One loose part, 1,500 a year, must lock both drawers of a tool box from inside its main compartment and be held down by the shut lid. Heights are from the box's underside: a guide tube of 11.3 mm bore runs from 451 down to 251 mm, below it 12.5 mm holes follow in the upper drawer's tongue at 220 and its floor at 169, a fixed rail at 135 and the lower drawer's tongue, 106 to 108, and the lower drawer's floor is at 57; the lid's underside is at 472.5, and a rubber seal stands 9 mm ahead of the tube's axis. A locked drawer may be pulled with 400 N, and the part is handled daily in damp conditions.

Everything it passes is round and in line, so a bent rod does the job. It is 9.5 mm S235, chamfered, bent on a wire bender and zinc plated, because paint would wear off in the guide.

The worst pull comes from the lower drawer, whose tongue is 28 mm below the rail: 400 x 27.9 / 84.8 = 132 MPa in bending, within the yield of 235 MPa.

The straight leg measures 380 mm to the arm's centreline. The bend rests in the tube's mouth, which puts the tip at 82 mm, 24 mm below the lower tongue. The shut lid lets the pin rise only 5.7 mm, so it can't leave the tongue.

The arm is 45 mm long, for the fingers, and turns sideways past the seal. The bend's centreline radius is 15 mm, about one diameter inside. A 3 mm chamfer helps the tip find each hole.

CAD program (FreeCAD, mm):

```python
"""Lock pin. The origin is where the centrelines of leg and arm cross, 462 mm above the box's underside."""

import FreeCAD as App
import Part
from FreeCAD import Vector

PIN_D = 9.525
PIN_L = 380
PIN_R = 15
PIN_ARM = 45
PIN_CHAMFER = 3

X = Vector(1, 0, 0)
Y = Vector(0, 1, 0)
Z = Vector(0, 0, 1)

radius = PIN_D / 2
tip_radius = radius - PIN_CHAMFER

# Leg, with its chamfered lower end
leg_tip = Part.makeCone(tip_radius, radius, PIN_CHAMFER, Vector(0, 0, -PIN_L), Z)
leg = Part.makeCylinder(
    radius, PIN_L - PIN_R - PIN_CHAMFER, Vector(0, 0, -PIN_L + PIN_CHAMFER), Z
)

# Bend from leg to arm
section = Part.Face(Part.Wire(Part.makeCircle(radius, Vector(0, 0, -PIN_R), Z)))
bend = section.revolve(Vector(PIN_R, 0, -PIN_R), Y, 90)

# Arm, with its chamfered outer end
arm = Part.makeCylinder(
    radius, PIN_ARM - PIN_R - PIN_CHAMFER, Vector(PIN_R, 0, 0), X
)
arm_tip = Part.makeCone(
    radius, tip_radius, PIN_CHAMFER, Vector(PIN_ARM - PIN_CHAMFER, 0, 0), X
)

pin = leg.multiFuse([leg_tip, bend, arm, arm_tip]).removeSplitter()

result = pin
Part.show(result)
```
